This 2,176 mm long, 150 mm wide body lies on a steel stand, held by M8 bolts in two lines 96 mm apart, and guides one end of a gantry's beam in falling dust; 120 are needed a year. From mid-width, mid-length and underside it takes two 15 mm guide rails, 1,800 long with M4 at 60 pitch, at x ±45 on z 36; a 20 mm square rack on z 42, back at x 25, with twelve M6 at 125 pitch and a 6 mm pin about y 54; buffer blocks on M5 at x ±45, y ±912 and ±924; switches at x −30 and a wiring board at y −980, both on z 22; end plates on M5 at x ±66, z 8 and 32; cable trays on M5 along the left side at z 19; earth screws, M4, in the same side at y −975 and 25, z 31; cable clips on M3 at x −31, y 0, ±280 and ±560, and at x −14.5, y −1,070, all on z 22, and one on the right side at y −1,060, z 7; and bellows that slide and hook on its top edges at z 53. Loads are 640 N down, 1,800 N along the rack and 2,700 N at a buffer.

Everything here except the holes runs the full length, so I extrude the section in 6063-T6, saw it, and machine only the seats and holes. The master rail lies against a shoulder at x −52.5. The second seat is 17 mm wide for a 15 mm rail, so that rail can be set parallel.

The rack gets a raised seat with a 3 mm shoulder behind it. Its teeth overhang the seat by 5 mm, above a trough from x −37.5 to 10, so dirt falls past the mesh. The trough's floor at z 22 also carries switches and board.

Pads 10 mm thick under the seats give the M4, M5 and M6 threads their length; the rest is hollow, with a 3 mm underside between the slots. Two T-slots in the underside take M8 nuts anywhere along the stand, and a smaller slot in each side takes the tray's. The side lips turn inward as lands 12 mm wide and 3 mm thick, with an 11 mm gap below for the bellows' hooks.

The model, in CadQuery:

```python
"""Base body."""

import cadquery as cq

BASE_MIDDLE = 720
RAIL_W, RAIL_SCREW = 15, 4

WIDTH, HEIGHT = 150, 80
LENGTH = 2176  # between the end plates
CARRIAGE = 340
TRAVEL = 1400  # between the limit switches
OVERRUN = 25  # from a limit switch to its buffer
RAIL_X = 45
SEAT = 36  # height of the rail seats
RAIL = 1800
DRIVE_Y = 54  # pinion or nut from the carriage's middle
FLAG_Y = -20
SWITCH = (-30, 22)  # x and z of the switches' seat
BOARD = (-14, -980)  # middle of the junction board's seat
SKIRT = 26  # height of the bellows' and carriages' sides
LIP_W, LIP_GAP = 4, 1
LAND_W, LAND_T = 12, 3  # each lip turns in to a land, which closes the bellows' side folds from below
SLOT_X, RAIL_PITCH = 48, 60
WALL, PAD, FLOOR, SHOULDER, VOID_R = 3, 10, 5, 3, 1.5
TROUGH = (-37.5, 10)  # catches what falls from the rack
PORT_IN, PORT_Z = 9, 8
FRAME_SLOT = (8.2, 3, 14, 10)  # mouth, lip, width and depth of a size 8 T-slot
SIDE_SLOT, SIDE_SLOT_Z = (5.2, 1.8, 8.6, 6.6), 19
STOP_W = 24
STOP_SCREWS = 12
BUFFER_STROKE = 11
DOWEL_D = 6
GEAR_MODULE = 2
PINION_TEETH = 20
PITCH_R = GEAR_MODULE * PINION_TEETH / 2
PINION_X = -13
RACK_SIZE = 20
RACK_SCREWS = 12
RACK_HOLE_IN = 7.5
RACK_HOLE_PITCH = 125
RACK_RISE, RACK_SHOULDER_W = 6, 2  # its seat stands over the rails', so the pinion runs near its bearing and 11 over the switches
RACK_BACK = PINION_X + PITCH_R - GEAR_MODULE + RACK_SIZE
LEAD_X = -8
SWITCH_SCREW = 11
HOME_IN = 55
FLAG_L = 40
BOARD_HOLES = ((-15, -17), (15, 3))
CLIP_REACH = 6.5
LEAD_ASIDE = 5.5
BASE_CLIP_Y = -1070
SIDE_CLIP = (-1060, 7)
TRAY_EARTH = (-430, 31)
TRAY_FRONT = -325
TRAY_L = 1000
TRAY_MIDDLES = [TRAY_FRONT - BASE_MIDDLE + (i + 0.5) * TRAY_L for i in range(2)]
BOTH = (-1, 1)
THREAD_PITCH = {3: 0.5, 4: 0.7, 5: 0.8, 6: 1, 8: 1.25}
TAP_DRILL = {3: 2.5, 4: 3.3, 5: 4.2, 6: 5, 8: 6.8}


def row(count, pitch, middle=0):
    return [middle + (i - (count - 1) / 2) * pitch for i in range(count)]


def window(x0, x1, z0, z1, radius=0):
    """A bar along the whole body, between two corners of the section."""
    bar = (
        cq.Workplane("XZ", origin=(0, LENGTH / 2, 0))
        .center((x0 + x1) / 2, (z0 + z1) / 2)
        .rect(abs(x1 - x0), abs(z1 - z0))
        .extrude(LENGTH)
    )
    return bar.edges("|Y").fillet(radius) if radius else bar


def drill(body, face, points, d, depth):
    return body.copyWorkplane(face).pushPoints(points).hole(d, depth)


def tap_blind(body, face, points, size, depth):
    body = drill(body, face, points, size, depth)
    return drill(body, face, points, TAP_DRILL[size], depth + 3 * THREAD_PITCH[size])


# The extrusion
half, lip, floor = WIDTH / 2, HEIGHT - SKIRT - LIP_GAP, SWITCH[1]
inner, outer = (RAIL_X + s * RAIL_W / 2 for s in BOTH)
rack_seat = SEAT + RACK_RISE

body = (
    window(-half, half, 0, lip, 0.8)
    .cut(window(LIP_W - half, half - LIP_W, SEAT + SHOULDER, lip - LAND_T, VOID_R))
    .cut(window(LAND_W - half, half - LAND_W, SEAT + SHOULDER, HEIGHT))
    .union(window(TROUGH[1], RACK_BACK + RACK_SHOULDER_W, SEAT, rack_seat + SHOULDER))
)

# master rail, second rail, rack
body = (
    body.cut(window(-outer, TROUGH[0], SEAT, lip))
    .cut(window(inner - 1, outer + 1, SEAT, lip))
    .cut(window(TROUGH[1], RACK_BACK, rack_seat, lip))
)

body = (
    body.cut(window(*TROUGH, floor, lip + 2, VOID_R))
    .cut(window(TROUGH[0], TROUGH[1] - WALL, WALL, floor - FLOOR, VOID_R))
    .cut(window(TROUGH[1] + WALL, -TROUGH[0], WALL, SEAT - PAD, VOID_R))
    .cut(window(TROUGH[1] + WALL, RACK_BACK - WALL, WALL, rack_seat - PAD, VOID_R))
)

for s in BOTH:
    mouth, under, wide, deep = FRAME_SLOT
    void_end = half - WALL - SIDE_SLOT[3]
    body = (
        body.cut(window(s * (WALL - TROUGH[0]), s * void_end, deep + WALL, SEAT - PAD, VOID_R))
        .cut(window(s * SLOT_X - mouth / 2, s * SLOT_X + mouth / 2, 0, deep))
        .cut(window(s * SLOT_X - wide / 2, s * SLOT_X + wide / 2, under, deep, 0.5))
    )
    mouth, under, wide, deep = SIDE_SLOT
    body = (
        body.cut(window(s * half, s * (half - deep), SIDE_SLOT_Z - mouth / 2, SIDE_SLOT_Z + mouth / 2))
        .cut(window(s * (half - under), s * (half - deep), SIDE_SLOT_Z - wide / 2, SIDE_SLOT_Z + wide / 2, 0.4))
    )

# Rails and stops
rail_face = cq.Workplane("XY", origin=(0, 0, SEAT))
rail_row = row(int((RAIL - 30) // RAIL_PITCH) + 1, RAIL_PITCH)
body = drill(body, rail_face, [(s * RAIL_X, y) for s in BOTH for y in rail_row], RAIL_SCREW, PAD)

stop_y = (TRAVEL + CARRIAGE + STOP_W) / 2 + OVERRUN + BUFFER_STROKE
stops = [(s * RAIL_X, end * stop_y + i * STOP_SCREWS / 2) for end in BOTH for s in BOTH for i in BOTH]
body = drill(body, rail_face, stops, 5, PAD)

# Switches, junction board and clips
low, high = (FLAG_Y + s * (TRAVEL + FLAG_L) / 2 for s in BOTH)
switch_row = [low, low + HOME_IN, high]  # lower limit, home and upper limit
lead_x = SWITCH[0] + LEAD_ASIDE  # the switches' leads pass beside the switches, one above the other
floor_holes = [(SWITCH[0], y - SWITCH_SCREW) for y in switch_row]
floor_holes += [(BOARD[0] + dx, BOARD[1] + dy) for dx, dy in BOARD_HOLES]
floor_holes += [(lead_x - CLIP_REACH, y) for y in row(5, 280)]
floor_holes += [(LEAD_X - CLIP_REACH, BASE_CLIP_Y)]
body = drill(body, cq.Workplane("XY", origin=(0, 0, floor)), floor_holes, 3, FLOOR)

# Rack and its pin
rack_face = cq.Workplane("XY", origin=(0, 0, rack_seat))
rack_x = RACK_BACK - RACK_HOLE_IN
body = drill(body, rack_face, [(rack_x, y) for y in row(RACK_SCREWS, RACK_HOLE_PITCH, DRIVE_Y)], 6, PAD)
body = drill(body, rack_face, [(rack_x, DRIVE_Y)], DOWEL_D, PAD)

# Near end and far end
ports = [(s * (half - PORT_IN), z) for s in BOTH for z in (PORT_Z, SEAT - 4)]
body = tap_blind(body, cq.Workplane("XZ", origin=(0, -LENGTH / 2, 0)), ports, 5, 12)
body = tap_blind(body, cq.Workplane("ZX", origin=(0, LENGTH / 2, 0)), [(z, x) for x, z in ports], 5, 12)

# Earths on the left, side clip on the right
earths = [(TRAY_EARTH[1], middle + TRAY_EARTH[0]) for middle in TRAY_MIDDLES]
body = tap_blind(body, cq.Workplane("ZY", origin=(-half, 0, 0)), earths, 4, 9)
body = tap_blind(body, cq.Workplane("YZ", origin=(half, 0, 0)), [SIDE_CLIP], 3, 7)

result = body
```
